At the front of an exoskeleton's linear actuator, this piece joins the push tube to the crank. All sizes are from the crossing of the tube's axis and the crank pins' axis, in mm.

- Push tube: aluminium, 16 outside, 13 inside, arriving from behind.
- Crank pins: two, one from each side, with an 8 mm journal and a shoulder toward the middle, and an M6 × 0.75 thread whose end stops 8.3 from the middle.
- The crank's bush flanges are 27.2 apart.
- The crank's fork has its floor 13.5 from the pin axis; the rod swings about 137 degrees relative to it, with its front turning toward the floor.
- At full stroke a 12.75 mm guide on the actuator's screw comes through the tube and past the pin axis, and the screw's tip ahead of it ends 15 beyond that axis.
- Load: 1 kN along the tube, both ways.

Ten pieces are required a year.

The screw's guide has to pass straight through the pin axis, which rules out a solid eye with one long pin. The block is bored through at 13.2 mm instead, and each pin threads into its own side wall.

It is milled from 7075-T6, whose strength helps the short M6 × 0.75 threads. The width of 27 mm leaves 0.1 mm a side between the bush flanges, and the pins' shoulders pull up on its faces. The front is round, radius 12.5, so it turns past the fork's floor with 1 mm to spare. The back is square and ends 9 mm behind the axis.

The tube is bonded into a 16.2 mm seat, 15.5 deep, which runs past the pin axis. The pins stop short of the tube and do not pierce it. With 15 mm of tube in the seat, less the pin holes, the glue carries 1,000 N over about 700 mm², or 1.4 MPa.

The model, in FreeCAD:

```python
"""Rod end. Bored through, so that the screw's tip and its guide can pass between the pins at full flexion."""

import FreeCAD as App
import Part
from FreeCAD import Vector

LEAD_IN = 0.3
PUSH_D, PUSH_BORE, PUSH_END, BOND = 16, 13, 6.5, 0.2
ROD_END_R, ROD_END_BACK, ROD_END_W, ROD_END_BORE = 12.5, 9, 27, PUSH_BORE + 0.2
TIP_THREAD = (6, 0.75)


def seat(d, depth, origin, way):
    """A bore from origin along way, with its lead-in."""
    lead_in = Part.makeCone(d / 2 + LEAD_IN, d / 2, LEAD_IN, origin, way)
    bore = Part.makeCylinder(d / 2, depth - LEAD_IN, origin + way * LEAD_IN, way)
    return lead_in.fuse(bore)


def eye(radius, back):
    """A round end about the origin, with a square back toward -x."""
    sides = Part.makePolygon([
        Vector(0, radius, 0),
        Vector(-back, radius, 0),
        Vector(-back, -radius, 0),
        Vector(0, -radius, 0),
    ])
    arc = Part.Arc(Vector(0, -radius, 0), Vector(radius, 0, 0), Vector(0, radius, 0))
    return Part.Face(Part.Wire(sides.Edges + [arc.toShape()]))


piece = eye(ROD_END_R, ROD_END_BACK).extrude(Vector(0, 0, ROD_END_W))
piece.translate(Vector(0, 0, -ROD_END_W / 2))

back = Vector(-ROD_END_BACK, 0, 0)
along = Vector(1, 0, 0)
piece = piece.cut(seat(PUSH_D + BOND, ROD_END_BACK + PUSH_END, back, along))
piece = piece.cut(Part.makeCylinder(ROD_END_BORE / 2, ROD_END_BACK + ROD_END_R + 2, back - along, along))
piece = piece.cut(Part.makeCylinder(TIP_THREAD[0] / 2, ROD_END_W + 2, Vector(0, 0, -ROD_END_W / 2 - 1)))

result = piece.removeSplitter()
Part.show(result)
```
